Two M6 screws hold the heel spring of a prosthetic foot under another spring, and each needs a thread to pull on from below; that makes 2,000 a year. With the underside of the heel spring as datum, the carbon is 6.5 mm thick with a 9 mm hole, and the screw's end reaches down to 0.2 mm above the datum. The two axes are 16 mm apart and 11 mm behind the spring's front edge, whose lower corner is rounded to 1.5 mm. An elastic sole lies 5 mm below; under load it rises and touches the part, and must not be scratched. Each screw is preloaded with 6.5 kN and pulled with a further 2 kN per step, 6 kN at most, in sweat and against carbon, and nothing may turn when the screw is tightened from above.

Steel against wet carbon has to be stainless, and a short thread under 6.5 kN wants hardness, so I turn the sleeve from 420 bar, tap it and harden it.

The shank is 8.8 mm in diameter, which leaves room for adhesive in the hole. It is 6.2 mm long, 0.3 mm less than the carbon, so the screw clamps laminate and not the sleeve. That gives 6 mm of thread, one diameter.

A 19 mm flange spreads the preload over about 208 mm², or 31 MPa. It reaches forward just to where the spring's edge begins to round.

Each flange has a flat 7.9 mm from its axis. The two sleeves face each other flat to flat with 0.2 mm between them, so neither can turn by more than about 9 degrees, even if it takes the other along. The underside is a smooth dome, 3.2 mm high in all, which leaves 1.8 mm to the sole, and the thread's mouth is sunk below its surface.

The model, in build123d:

```python
"""Flanged sleeve."""

from build123d import *

HEEL_T = 6.5
MID_X = 8
MID_SCREW = dict(d=6, pitch=1, length=12, head=13.44, key=4)   # ISO 10642 M6 x 12, A4-80
SLEEVE_D = 8.8
SLEEVE_L = HEEL_T - 0.3
FLANGE_D, FLANGE_T, FLANGE_RIM = 19, 3.2, 0.8       # under load these domes land in the sole's dish, and keep the laminate off it
FLANGE_FLAT, FLANGE_SINK = MID_X - 0.1, 0.6         # the two flanges lie flat to flat, and keep each other from turning
CHAMFER = 0.4
SLEEVE = [(SLEEVE_D / 2 - CHAMFER, SLEEVE_L, 0), (SLEEVE_D / 2, SLEEVE_L - CHAMFER, 0), (SLEEVE_D / 2, 0, 0),
          (FLANGE_D / 2, 0, 0), (FLANGE_D / 2, -FLANGE_RIM, 0)]
FLANGE_DOME_R = (FLANGE_D**2 / 4 + (FLANGE_T - FLANGE_RIM) ** 2) / (2 * (FLANGE_T - FLANGE_RIM))

with BuildPart() as sleeve:
    with BuildSketch(Plane.XZ):
        with BuildLine():
            Polyline((0, -FLANGE_T), (0, SLEEVE_L), *(p[:2] for p in SLEEVE))
            RadiusArc(SLEEVE[-1][:2], (0, -FLANGE_T), FLANGE_DOME_R)
        make_face()
    revolve(axis=Axis.Z)
    split(bisect_by=Plane.YZ.offset(-FLANGE_FLAT), keep=Keep.TOP)
    with Locations(Location((0, 0, -FLANGE_T), (180, 0, 0))):  # the thread's mouth is sunk, so that it can't scratch the sole
        CounterSinkHole(MID_SCREW["d"] / 2, MID_SCREW["d"] / 2 + FLANGE_SINK, FLANGE_T + SLEEVE_L, 90)

result = sleeve.part
```
